Two, joined for good, make a reel for 44 mm carrier tape. Each is one flange with half the drum. Datums: arbor axis and joint plane.

- Mates with its own copy, turned over about a line across the arbor axis.
- Flange 330 ±1 mm, drum 100 ±1 mm in diameter.
- Tape face 22.2 to 23.2 mm from the joint plane; outer face at most 25.2 mm.
- Arbor hole 12.8 to 13.5 mm. Three keyways 120° apart, one along that line, at least 1.5 mm wide to a 20.2 mm circle.
- Spindle must find the far hole blind; 25 mm collars clamp the centre with 100 N.
- A finger tucks the tape's end into the drum; pockets up to 35 mm wide.
- Loads: 30 N winding, hung on the drum or lying on the flange; 0.8 Nm on one keyway.
- At most 175 g; 18 to 50 °C; 10^9 to 10^12 ohms a square.
- 1,000,000 a year.

A million parts a year, with keyways, drum and tape slot open along one axis, suit injection moulding with a straight pull. Antistatic high-impact polystyrene is cheap, shrinks little and welds well.

To mate with its own copy, the drum's end has a tongue over 169° on one side of the slot and a groove on the other. A 0.4 mm ridge on the tongue melts in an ultrasonic weld.

The flange is 2.6 mm thick, with its tape face 22.35 mm and its outer face 24.95 mm from the joint plane, so both limits keep some tolerance. Three windows and panels sunk up to 0.8 mm save mass; one window gives the finger access to the slot.

Jaws 4.5 mm high hold the tape's margins and leave 35.7 mm between the two halves for the pockets. Three tapered guides lead the spindle in. A sleeve round them stops 0.25 mm short of the joint plane, so it takes the clamp but stays clear during welding.

CAD program (build123d, mm):

```python
"""Reel half. Flange and half the drum. Turned over about x, it mates with a copy of itself.

z = 0 is the flange's outer face, the joint plane is at z = 24.95, and +x points through the tape slot.
"""

from math import radians, tan
from build123d import *

FLANGE_R = 165  # EIA-481 A: 330
DRUM_R = 50
GAP = 44.7  # EIA-481 W1: 44.4 +2/-0, with 0.3 for moulding and weld
ARBOR_D = 13.2  # EIA-481 C: 13 +0.5/-0.2
KEYWAY_W = 2.2  # EIA-481 B: 1.5 at least
KEYWAY_R = 10.5  # EIA-481 D: 20.2 at least
FLANGE_T = 2.6  # EIA-481 W2: 50.4 overall at most, with 0.5 for moulding and weld
SECTORS, SECTOR_ANGLE = 3, 60
BAND_W = 5.5
WINDOW_R, WINDOW_CORNER = 134.5, 5
PANEL_DEPTH, PANEL_CORNER = 0.8, 3
PANEL_SLOPE = 0.2  # degrees by which the large panels thicken toward the hub
HUB_PANEL_R, HUB_PANEL_DEPTH = 43.5, 0.5
RECESS_R, RECESS_DEPTH = 15.5, 2
ARBOR_PLATE_T = 2.5
EDGE_ROUND = 0.5
TAPE_ROUND, LEAD_IN_ANGLE = 1.2, 8  # on the tape's side; EIA-481 W3: 43.9 to 47.4 at the rim
DRUM_ROUND, STEP_ROUND = 0.8, 0.5  # where the flange bends most
DRAFT, DRUM_DRAFT, EDGE_DRAFT, STEP_DRAFT = 1, 0.5, 3, 40
LABEL_AT, LABEL_SIZE = 113.5, (76, 64)
LABEL_DEPTH = 0.15
MARK_DEPTH = 0.3
DATE_AT, DATE_ANGLE, DATE_D = 150, 5.8, 12
ARROW_L, ARROW_W, ARROW_HEAD_R, ARROW_ANGLE = 4.5, 0.6, 1.1, -50
SCALE_ANGLE, SCALE_FROM, TICK_PITCH, TICKS, TICK_SIZE = 150, 49.5, 9.5, 8, (0.5, 3.6)
GATE_AT, GATE_ANGLE, GATE_D, GATE_RING_D = 84.5, 90, 1.6, 3
GATE_SINK = 0.5  # under the band's face
EJECTOR_AT, EJECTOR_D, EJECTOR_H = 44.5, 4.5, 0.1
BAY_EJECTOR_D, DRUM_EJECTOR_AT, SLEEVE_EJECTOR_AT = 6, 43, 22.5
SLOT_W = 9.5
CHEEK_T, CHEEK_TOP, CHEEK_FOOT = 1.6, 11, 27  # thickness, and depth at the seam and at the flange
THROAT_W, THROAT_AT = 2.6, 32
JAW_H = 4.5  # clears the pockets of 44 mm tape, EIA-481 B1: 35 at most
DRUM_WALL = 2.1  # at the seam
SLEEVE_BORE_R, SLEEVE_WALL, SHOULDER_R = 11.2, 1.7, 18.5
GUIDE_R, GUIDE_T = ARBOR_D / 2, 1.5
RIBS, RIB_T, RIB_H = 6, 1.2, 6
ROOT_ROUND, RIB_ROUND = 0.5, 0.3
WELD_AT = 1.3  # from the seam to the tongue's tip and the groove's floor
TONGUE_W, TONGUE_TIP, GROOVE_W = 1, 0.8, 1.1  # the root centres, the room beside the tip traps the melt
TONGUE_FROM, TONGUE_ARC, PLAY_ANGLE = 9, 169, 0.2  # degrees, from the tape slot
RIDGE_H, RIDGE_ANGLE = 0.4, 60  # energy director, drawn as moulded; all of it melts
SEAM_GAP = 0.2  # between the drum's lips
SLEEVE_GAP, CHEEK_GAP = 0.5, 1  # so that only the ridges bear under the horn
SEAM_Z = FLANGE_T + GAP / 2
ARBOR_PLATE_Z = RECESS_DEPTH + ARBOR_PLATE_T
LIP_Z, SLEEVE_Z, CHEEK_Z = (SEAM_Z - gap / 2 for gap in (SEAM_GAP, SLEEVE_GAP, CHEEK_GAP))
SLEEVE_R = SLEEVE_BORE_R + SLEEVE_WALL


def lean(height, angle):
    return height * tan(radians(angle))


SEAM_R = DRUM_R - lean(GAP / 2, DRUM_DRAFT)
BORE_R = SEAM_R - DRUM_WALL
RIM_T = FLANGE_T - lean(BAND_W, LEAD_IN_ANGLE)


def sector(inner, outer, corner):
    """The field between two radial bands, about +x."""
    with BuildSketch() as field:
        spread = lean(FLANGE_R, SECTOR_ANGLE / 2)
        Polygon((0, 0), (FLANGE_R, -spread), (FLANGE_R, spread), align=None)
        offset(amount=-BAND_W / 2)
        Circle(outer, mode=Mode.INTERSECT)
        Circle(inner, mode=Mode.SUBTRACT)
        fillet([v for v in field.vertices() if abs(v.Y) > corner], corner)
    return field.sketch


def date_wheel():
    """The face of a date insert, round its arrow."""
    with BuildSketch() as wheel:
        Circle(DATE_D / 2)
        Rectangle(ARROW_L, ARROW_W, mode=Mode.SUBTRACT)
        with Locations((ARROW_L / 2, 0)):
            RegularPolygon(ARROW_HEAD_R, 3, mode=Mode.SUBTRACT)
    return wheel.sketch


def rib(thickness, *outline):
    """A drafted wall along x, from its outline (x, z). It has that thickness at the first point."""
    with BuildPart() as wall:
        with BuildSketch(Plane.XZ):
            Polygon(*outline, align=None)
        extrude(amount=thickness / 2, both=True)
        draft(wall.faces().filter_by(Plane.XZ), Plane.XY.offset(outline[0][1]), DRAFT)
    return wall.part


window = sector(DRUM_R, WINDOW_R, WINDOW_CORNER)
narrow_panel = sector(WINDOW_R + BAND_W, FLANGE_R - BAND_W, PANEL_CORNER)
large_panel = sector(DRUM_R + BAND_W, FLANGE_R - BAND_W, PANEL_CORNER)
wheel = date_wheel()
inner_face = Plane.XY.offset(FLANGE_T)
slope = Location((0, 0, -lean(FLANGE_R - BAND_W, PANEL_SLOPE)), (0, -PANEL_SLOPE, 0))
panel_planes = [Plane(place * slope) for place in PolarLocations(0, SECTORS, -SECTOR_ANGLE)]
mid_sleeve, mid_drum = SLEEVE_R - SLEEVE_WALL / 2, BORE_R + DRUM_WALL / 2
sleeve_lean = lean(SLEEVE_Z - ARBOR_PLATE_Z, DRAFT)
cheeks = rib(SLOT_W + 2 * CHEEK_T, (DRUM_R - CHEEK_FOOT, FLANGE_T), (mid_drum, FLANGE_T),
             (mid_drum, CHEEK_Z), (DRUM_R - CHEEK_TOP, CHEEK_Z))
guide = rib(GUIDE_T, (GUIDE_R, ARBOR_PLATE_Z), (mid_sleeve, ARBOR_PLATE_Z),
            (mid_sleeve, SLEEVE_Z), (GUIDE_R + sleeve_lean, SLEEVE_Z))

with BuildPart() as half:
    # Flange with the hub panel, the centre recess and the tape's lead-in at the rim
    with BuildSketch(Plane.XZ):
        Polygon((0, RECESS_DEPTH),
                (RECESS_R - lean(RECESS_DEPTH - HUB_PANEL_DEPTH, EDGE_DRAFT), RECESS_DEPTH),
                (RECESS_R, HUB_PANEL_DEPTH),
                (HUB_PANEL_R - lean(HUB_PANEL_DEPTH, STEP_DRAFT), HUB_PANEL_DEPTH),
                (HUB_PANEL_R, 0), (FLANGE_R - lean(RIM_T, EDGE_DRAFT), 0),
                (FLANGE_R, RIM_T), (FLANGE_R - BAND_W, FLANGE_T), (0, FLANGE_T), align=None)
    revolve(axis=Axis.Z)
    fillet(half.edges().filter_by(GeomType.CIRCLE).sort_by(SortBy.RADIUS)[:2], EDGE_ROUND)

    # Windows; their edges and the rim's are rounded where the tape passes
    with BuildSketch():
        with PolarLocations(0, SECTORS):
            add(window)
    extrude(amount=FLANGE_T, taper=EDGE_DRAFT, mode=Mode.SUBTRACT)
    fillet(half.faces().sort_by(Axis.Z)[-1].inner_wires().edges(), TAPE_ROUND)
    fillet(half.edges().sort_by(SortBy.LENGTH)[-1], TAPE_ROUND)

    # Sunk panels between round-edged bands; their matt texture is left off
    with BuildSketch():
        with PolarLocations(0, SECTORS):
            add(narrow_panel)
    extrude(amount=PANEL_DEPTH, taper=STEP_DRAFT, mode=Mode.SUBTRACT)
    with BuildSketch(*panel_planes):
        add(large_panel)
    extrude(amount=PANEL_DEPTH, taper=STEP_DRAFT, mode=Mode.SUBTRACT)
    fillet([half.faces().filter_by(plane).edges() for plane in panel_planes], STEP_ROUND)
    fillet(half.faces().filter_by(Plane.XY).sort_by(Axis.Z)[0].edges(), EDGE_ROUND)

    # Drum, blended into the flange
    with BuildSketch(Plane.XZ):
        Polygon((BORE_R - lean(LIP_Z - PANEL_DEPTH, DRAFT), PANEL_DEPTH),
                (SEAM_R + lean(LIP_Z - PANEL_DEPTH, DRUM_DRAFT), PANEL_DEPTH),
                (SEAM_R, LIP_Z), (BORE_R, LIP_Z), align=None)
    revolve(axis=Axis.Z)
    fillet(half.edges(Select.NEW), DRUM_ROUND)

    # Arbor plate and sleeve; under the spindle's clamp the sleeves of both halves meet
    with BuildSketch(Plane.XZ) as boss:
        Polygon((0, FLANGE_T), (SHOULDER_R, FLANGE_T), (RECESS_R, ARBOR_PLATE_Z), (SLEEVE_R, ARBOR_PLATE_Z),
                (SLEEVE_R - sleeve_lean, SLEEVE_Z), (SLEEVE_BORE_R + sleeve_lean, SLEEVE_Z),
                (SLEEVE_BORE_R, ARBOR_PLATE_Z), (0, ARBOR_PLATE_Z), align=None)
        fillet(boss.vertices().group_by(Axis.Y)[1].sort_by(Axis.X)[1:], ROOT_ROUND)
    revolve(axis=Axis.Z)

    # Guides between the keyways lead the spindle to the far hole
    with PolarLocations(0, SECTORS):
        add(guide)
    fillet(half.edges(Select.NEW), RIB_ROUND)

    # Low ribs from sleeve to drum, in line with the radial bands
    with BuildSketch(inner_face):
        with PolarLocations((mid_sleeve + mid_drum) / 2, RIBS, SECTOR_ANGLE / 2):
            Rectangle(mid_drum - mid_sleeve, RIB_T)
    extrude(amount=RIB_H, taper=DRAFT)
    fillet(half.edges(Select.NEW), RIB_ROUND)

    # Tape slot between two cheeks; its corners stay square
    add(cheeks)
    fillet(half.edges(Select.NEW), RIB_ROUND)
    with BuildSketch(Plane.YZ.offset(DRUM_R)):
        with Locations((0, FLANGE_T + GAP / 4)):
            Trapezoid(SLOT_W + 2 * lean(GAP / 2, DRAFT), GAP / 2, 90 - DRAFT, rotation=180)
    extrude(amount=CHEEK_FOOT + CHEEK_T, both=True, mode=Mode.SUBTRACT)

    # Its throat: two low jaws hold the tape's flat margin close to either cheek
    with BuildSketch(inner_face):
        with Locations(((mid_sleeve + THROAT_AT) / 2, 0)), GridLocations(0, SLOT_W - 2 * THROAT_W - RIB_T, 1, 2):
            SlotOverall(THROAT_AT - mid_sleeve, RIB_T)
    extrude(amount=JAW_H, taper=DRAFT)
    fillet(half.edges(Select.NEW), RIB_ROUND)

    # A ridged tongue round one side of the drum's end, and round the other the groove for its mate
    with BuildSketch(Plane.XZ.rotated((0, 0, TONGUE_FROM))):
        with Locations((mid_drum, SEAM_Z)):
            foot = lean(RIDGE_H, RIDGE_ANGLE / 2)
            Polygon((TONGUE_W / 2, -SEAM_GAP / 2), (TONGUE_TIP / 2, WELD_AT), (foot, WELD_AT), (0, WELD_AT + RIDGE_H),
                    (-foot, WELD_AT), (-TONGUE_TIP / 2, WELD_AT), (-TONGUE_W / 2, -SEAM_GAP / 2), align=None)
    revolve(axis=Axis.Z, revolution_arc=TONGUE_ARC)
    with BuildSketch(Plane.XZ.rotated((0, 0, -TONGUE_FROM - TONGUE_ARC - PLAY_ANGLE))):
        with Locations((mid_drum, SEAM_Z - WELD_AT / 2)):
            Trapezoid(GROOVE_W, WELD_AT, 90 - EDGE_DRAFT, rotation=180)
    revolve(axis=Axis.Z, revolution_arc=TONGUE_ARC + 2 * PLAY_ANGLE, mode=Mode.SUBTRACT)

    # Arbor hole with three keyways, EIA-481
    with BuildSketch(Plane.XY.offset(RECESS_DEPTH)):
        Circle(ARBOR_D / 2)
    extrude(amount=ARBOR_PLATE_T + RIB_ROUND, taper=DRAFT, mode=Mode.SUBTRACT)
    with BuildSketch(Plane.XY.offset(RECESS_DEPTH)):
        with PolarLocations(KEYWAY_R, SECTORS, SECTOR_ANGLE):
            RectangleRounded(KEYWAY_R / 2, KEYWAY_W, EDGE_ROUND, align=(Align.MAX, Align.CENTER))
    extrude(amount=ARBOR_PLATE_T, taper=DRAFT, mode=Mode.SUBTRACT)

    # Label field, and two date wheels without their numbers
    with BuildSketch(panel_planes[0].offset(PANEL_DEPTH)):
        with Locations((LABEL_AT, 0)):
            Rectangle(*LABEL_SIZE)
    extrude(amount=LABEL_DEPTH, mode=Mode.SUBTRACT)
    with BuildSketch(Plane.XY.offset(PANEL_DEPTH)):
        with PolarLocations(DATE_AT, 2, -DATE_ANGLE, 2 * DATE_ANGLE, rotate=False, endpoint=True):
            add(wheel, rotation=ARROW_ANGLE)
    extrude(amount=MARK_DEPTH, mode=Mode.SUBTRACT)

    # Scale for the tape that is left
    with BuildSketch():
        for tick in range(TICKS):
            with PolarLocations(SCALE_FROM + tick * TICK_PITCH, 1, SCALE_ANGLE):
                Rectangle(*TICK_SIZE)
    extrude(amount=MARK_DEPTH, mode=Mode.SUBTRACT)

    # Three gates, each sunk in a dimple inside the ring that its nozzle leaves
    with BuildSketch():
        with PolarLocations(GATE_AT, SECTORS, GATE_ANGLE):
            Circle(GATE_RING_D / 2)
    extrude(amount=GATE_SINK + MARK_DEPTH, taper=EDGE_DRAFT, mode=Mode.SUBTRACT)
    with BuildSketch(Plane.XY.offset(GATE_SINK)):
        with PolarLocations(GATE_AT, SECTORS, GATE_ANGLE):
            Circle(GATE_D / 2)
    extrude(amount=MARK_DEPTH)

    # An ejector mark in the tape slot; more lie along the drum and round the sleeve
    with BuildSketch(inner_face):
        with Locations((EJECTOR_AT, 0)):
            Circle(EJECTOR_D / 2)
        with PolarLocations(DRUM_EJECTOR_AT, 2 * RIBS, SECTOR_ANGLE / 4):
            Circle(BAY_EJECTOR_D / 2)
        with PolarLocations(SLEEVE_EJECTOR_AT, RIBS - 1, SECTOR_ANGLE, 360 - SECTOR_ANGLE):
            Circle(BAY_EJECTOR_D / 2)
    extrude(amount=EJECTOR_H)

result = half.part
```
